Inside an upright tube in a softener's salt cabinet, a float lifts a rod to shut the brine valve. Your part steadies the rod and gives the float a seat when the level is low.

Datum: the tube's axis, z 0 at the guide's underside. The tube's bore is 85 mm. A polypropylene pipe, 12 mm across, stands at y 30 and is the only thing to fix to. The rod, 5 mm across, runs at y −6 and moves up and down by 5 mm. The float, 56 mm across, is centred on the rod and rests at z 3. Brine must rise past the guide freely, and the whole insert is pulled up out of the tube for cleaning. The only load is the float, well under 1 N. It stands in saturated brine for life. 60,000 a year.

The pipe is polypropylene, so I mould the guide in PP and weld it on; both stand brine, and no screw can corrode.

It is a flat cross, 3 mm thick, with arms 10 wide and 81 long. The arms leave 2 mm to the tube all round, so they centre the insert and still let it slide out. The open quarters let the brine past.

A boss, 17 across and 6 long, surrounds the pipe with 0.1 mm of play. It grows downward only: the float's edge reaches y 22 and the boss starts at 21.5, so a boss standing up would tip the float. The rod's hole is 5.6 mm, loose enough not to stick when salt settles on it.

The boss alone can't set the height, or the angle round the pipe, so a jig must hold the guide during welding.

The part in FreeCAD (millimetres):

```python
"""Float guide."""

import math
import FreeCAD as App
import Part
from FreeCAD import Vector

WALL = 3
DRAFT = 0.6
WELL_D = 90
WELL_WALL = 2.5
ROD_Y = -6
PIPE_Y = 30
ROD_D = 5
PIPE_D = 12


def post(d, z0, z1, x=0, y=0, draft=DRAFT):
    """A boss or core pin, d across at z0 and drafted toward z1."""
    end_r = d / 2 - abs(z1 - z0) * math.tan(math.radians(draft))
    return Part.makeCone(
        d / 2, end_r, abs(z1 - z0), Vector(x, y, z0), Vector(0, 0, z1 - z0)
    )


def arm(length, width):
    """A round-ended bar along X, length overall, centred on the origin."""
    r = width / 2
    c = length / 2 - r
    outline = Part.Wire([
        Part.LineSegment(Vector(-c, -r, 0), Vector(c, -r, 0)).toShape(),
        Part.Arc(Vector(c, -r, 0), Vector(c + r, 0, 0), Vector(c, r, 0)).toShape(),
        Part.LineSegment(Vector(c, r, 0), Vector(-c, r, 0)).toShape(),
        Part.Arc(Vector(-c, r, 0), Vector(-c - r, 0, 0), Vector(-c, -r, 0)).toShape(),
    ])
    return Part.Face(outline).extrude(Vector(0, 0, WALL))


def hole(d, y):
    """A cutter for a through hole, d across."""
    return Part.makeCylinder(d / 2, 2 * WALL + 2, Vector(0, y, -WALL - 1))


reach = WELL_D / 2 - WELL_WALL - 2
cross_arm = arm(2 * reach, 10)
cross_arm.rotate(Vector(0, 0, 0), Vector(0, 0, 1), 90)

guide = arm(2 * reach, 10).fuse(cross_arm)
guide = guide.fuse(post(17, WALL, -WALL, 0, PIPE_Y)).removeSplitter()
guide = guide.cut(hole(PIPE_D + 0.1, PIPE_Y))
guide = guide.cut(hole(ROD_D + 0.6, ROD_Y))

result = guide.removeSplitter()
Part.show(result)
```
